Operators bolt their own tools to our arm, so its last piece must present a standard face: ISO 9409-1-125-6-M10, with a 160 mm rim, six M10 on a 125 circle, a 10 mm dowel hole on the same circle and an 80 mm recess.

Behind it is the twist reducer. Its turning output is the datum: a flat face 104 mm across with ten M8 threads on a 63 circle and an open 15 mm bore, through which grease must not escape. The reducer's fixed case, 140 across, begins 5 mm behind that face. The tool's face belongs 25 mm in front of it.

Tools weigh up to 165 kg, and the drive peaks at 1,200 N m. Expect dust, and frequent tool changes. 300 a year.

Everything here is round and concentric, so it is turned from bar. I use C45 because the M10 threads will be used again and again. The holes follow on the mill.

A skirt 4 mm deep drops over the reducer's output and centres the flange on it. It ends 1 mm from the fixed case, which leaves dust only a narrow gap.

The recess is 8 mm deep, and the middle behind it stays solid, 17 mm thick. That closes the reducer's bore without a separate plug. Grease could still creep out between two bare metal faces, so a ring of liquid gasket goes on the joint, between the bore and the M8 screws. The ten M8 heads are sunk 8 mm into this middle, so they end level with the recess floor and clear a tool's spigot; 9 mm remain under them.

Rim and skirt together are 29 mm thick. The M10 threads can be 20 mm deep, and their drilled holes still stop 4.5 mm short of the back.

The model, in FreeCAD:

```python
"""Tool flange."""

import math
import FreeCAD as App
import Part
from FreeCAD import Vector

WRIST_LENGTH = 225
PLAY = 0.06
PITCH = {10: 1.5}
CLEAR = {8: 9}
HEAD = {8: (13, 6)}  # ISO 4762: head, socket
TWIST_CARRIER = 104
FLANGE_X = 200
FLANGE_D, FLANGE_PCD, FLANGE_RECESS = 160, 125, 80  # ISO 9409-1-125-6-M10


def polar(radius, angle):
    return radius * math.cos(math.radians(angle)), radius * math.sin(math.radians(angle))


def ring(pcd, count, start=0):
    return [polar(pcd / 2, start + 360 * k / count) for k in range(count)]


def turn(profile):
    """Revolves a profile of (radius, height) about the Z axis."""
    points = [Vector(r, 0, z) for r, z in profile]
    face = Part.Face(Part.makePolygon(points + points[:1]))
    return face.revolve(Vector(0, 0, 0), Vector(0, 0, 1), 360)


def holes(z, spots, d, depth):
    """Cylinders that go down from height z."""
    return [Part.makeCylinder(d / 2, depth, Vector(x, y, z - depth)) for x, y in spots]


def tapped(z, spots, size, thread):
    pitch = PITCH[size]
    return holes(z, spots, size, thread) + holes(z - thread, spots, size - pitch, 3 * pitch)


def cleared(z, spots, size, depth, spot):
    """Clearance holes for screws whose heads bear on the plane at height z."""
    return holes(z, spots, CLEAR[size], depth) + holes(z + spot, spots, math.ceil(HEAD[size][0]) + 2, spot)


FLANGE_T = WRIST_LENGTH - FLANGE_X
carrier_r, flange_r, recess_r = (TWIST_CARRIER + PLAY) / 2, FLANGE_D / 2, FLANGE_RECESS / 2
TOOL_FLANGE = [
    (0, 0), (carrier_r, 0),
    (carrier_r, -4 + 0.5), (carrier_r + 0.5, -4),
    (flange_r - 0.5, -4), (flange_r, -4 + 0.5),
    (flange_r, FLANGE_T - 1), (flange_r - 1, FLANGE_T),
    (recess_r + 0.5, FLANGE_T), (recess_r, FLANGE_T - 0.5),
    (recess_r, FLANGE_T - 8), (0, FLANGE_T - 8),
]
TWIST_CARRIER_SCREWS, TOOL_SCREWS, TOOL_DOWEL = ring(63, 10), ring(FLANGE_PCD, 6, 30), [(FLANGE_PCD / 2, 0)]
TOOL_FLANGE_CUTS = (
    cleared(9, TWIST_CARRIER_SCREWS, 8, 9, spot=8)
    + tapped(FLANGE_T, TOOL_SCREWS, 10, 20)
    + holes(FLANGE_T, TOOL_DOWEL, 10, 10)
)

piece = turn(TOOL_FLANGE).cut(TOOL_FLANGE_CUTS)

result = piece.removeSplitter()
Part.show(result)
```
